Please design the frame of a two-handed blind rivet gun. Take x = 0 at the handle pivots, nose toward minus x.

- Two 16 mm round handles pivot 27 mm either side of the axis, on 7.85 mm pins with 29.5 mm between head and nut. They swing 2.5° to 50° outward from the axis, toward the rear.
- Links, 13.5 mm wide with round ends, sit on each handle 21 mm from its pivot, between 8.25 and 10.75 mm from the mid-plane.
- A nose sleeve with an M20 × 1 thread screws in from the front, reaching x = 4.5; a lock ring jams on your front face at x = -15.5.
- A 13.44 mm rod slides through. The 16 mm case on its front comes back to x = 8.6.
- A return spring, 18 mm outside, bears at x = 47. The crosshead behind it comes forward to x = 65.

The sleeve pushes back with 7.5 kN, and each pivot takes 3.9 kN. Outdoor use, 20,000 a year.

One piece must hold the thread, the rod's guide and four ears in line, and 20,000 a year justifies a die. I cast it in aluminium A380, machine the fits and paint the rest.

Two diamond-shaped cheeks, 29 mm over both, form a fork on each side. The forks open outward by 1° and the cheek edges lean 3° so that the casting releases. At the pivots the gap is 16.9 mm for the 16 mm handle, and each ear is 6 mm thick with about 4 mm round the hole. Bearing pressure is 1,950 / (7.85 × 6) = 41 MPa. The hole edges see far more, so the ears need a fatigue test.

The front hub is 24.5 mm, which leaves 2.25 mm outside the thread. The bore behind it runs to x = 10, which is 1.4 mm past the case's rearmost place. The rod then gets a reamed 13.5 mm guide, 36 mm long, and the spring an 18.6 mm seat.

The part in CadQuery (millimetres):

```python
"""Body."""

from math import asin, atan2, cos, hypot, radians, sin, tan
import cadquery as cq

PIVOT_Y = 27
PIVOT_HOLE = 8
PITCH = 1
CHAMFER = 0.7
SLEEVE_THREAD = 20
BODY_FRONT, BODY_REAR, HUB_D, BARREL_D = -15.5, 52, 24.5, 22
HUB_END, HUB_BLEND = 8, 3
CHEEK_Z, EAR_R, CROWN_X, CROWN_R, BODY_EDGE_R = 14.5, 8, 15, 14, 0.8  # the ears carry the whole pull
FORK_Z, FORK_R, FORK_DRAFT, EDGE_DRAFT, CORE_DRAFT = 8, 1, 1, 3, 3
THREAD_END, SOCKET_END = 7, 10
GUIDE_D, SEAT_D, SEAT_DEPTH, SEAT_R = 13.5, 18.6, 5, 0.5


def fork_section(reach=PIVOT_Y + 2 * EAR_R):
    """The room between the cheeks (y, z); it widens outward by the draft."""
    mouth = FORK_Z + reach * tan(radians(FORK_DRAFT))
    return (
        cq.Workplane("YZ")
        .polyline([(0, FORK_Z), (-reach, mouth), (-reach, -mouth), (0, -FORK_Z), (reach, -mouth), (reach, mouth)])
        .close()
    )


def make_body_blank():
    """The outside of the casting: hub, barrel and two diamond-shaped cheeks that form the forks."""
    crown = CROWN_X - CROWN_R
    slope = atan2(crown, PIVOT_Y) + asin((CROWN_R - EAR_R) / hypot(crown, PIVOT_Y))
    x, y = crown + CROWN_R / cos(slope), PIVOT_Y + EAR_R / sin(slope)
    cheek = (
        cq.Sketch()
        .polygon([(x, 0), (0, y), (-x, 0), (0, -y), (x, 0)])
        .vertices("<Y or >Y")
        .fillet(EAR_R)
        .reset()
        .vertices("<X or >X")
        .fillet(CROWN_R)
        .reset()
    )
    cheeks = (
        cq.Workplane("XY", origin=(0, 0, FORK_Z))
        .placeSketch(cheek)
        .extrude(CHEEK_Z - FORK_Z, taper=EDGE_DRAFT)
        .faces(">Z")
        .edges()
        .fillet(BODY_EDGE_R)
        .mirror("XY", union=True)
        .cut(fork_section().extrude(2 * CROWN_X, both=True))
    )
    barrel = (
        cq.Workplane("XY")
        .polyline([(BODY_FRONT, 0), (BODY_REAR, 0), (BODY_REAR, BARREL_D / 2), (HUB_END + HUB_BLEND, BARREL_D / 2),
                   (HUB_END, HUB_D / 2), (BODY_FRONT, HUB_D / 2)])
        .close()
        .revolve(360, (0, 0, 0), (1, 0, 0))
    )

    def is_root(e):
        """An edge along the barrel where the inside of a cheek meets it."""
        middle = e.positionAt(0.5)
        return abs(abs(middle.z) - FORK_Z) < 0.3 and abs(middle.y) < HUB_D / 2 and abs(e.tangentAt(0.5).x) > 0.7

    blank = cheeks.union(barrel).edges(">X").fillet(BODY_EDGE_R)
    return blank.edges().filter(is_root).fillet(FORK_R)


seat_mouth = SEAT_D / 2 + SEAT_DEPTH * tan(radians(CORE_DRAFT))
socket = (SLEEVE_THREAD - PITCH) / 2
bore = (  # thread for the sleeve, guide for the rod, seat for the spring
    cq.Sketch()
    .polygon([(BODY_FRONT, 0), (BODY_REAR, 0), (BODY_REAR, seat_mouth), (BODY_REAR - SEAT_DEPTH, SEAT_D / 2),
              (BODY_REAR - SEAT_DEPTH, GUIDE_D / 2), (SOCKET_END + CHAMFER, GUIDE_D / 2), (SOCKET_END, GUIDE_D / 2 + CHAMFER),
              (SOCKET_END, socket), (THREAD_END, socket),
              (THREAD_END, SLEEVE_THREAD / 2), (BODY_FRONT, SLEEVE_THREAD / 2), (BODY_FRONT, 0)])
    .vertices(cq.selectors.NearestToPointSelector((BODY_REAR - SEAT_DEPTH, SEAT_D / 2, 0)))
    .fillet(SEAT_R)
    .reset()
)
pivots = (
    cq.Workplane("XY")
    .pushPoints([(0, PIVOT_Y), (0, -PIVOT_Y)])
    .circle(PIVOT_HOLE / 2)
    .extrude(2 * CHEEK_Z, both=True)
)

result = (
    make_body_blank()
    .cut(cq.Workplane("XY").placeSketch(bore).revolve(360, (0, 0, 0), (1, 0, 0)))
    .cut(pivots)
)
```
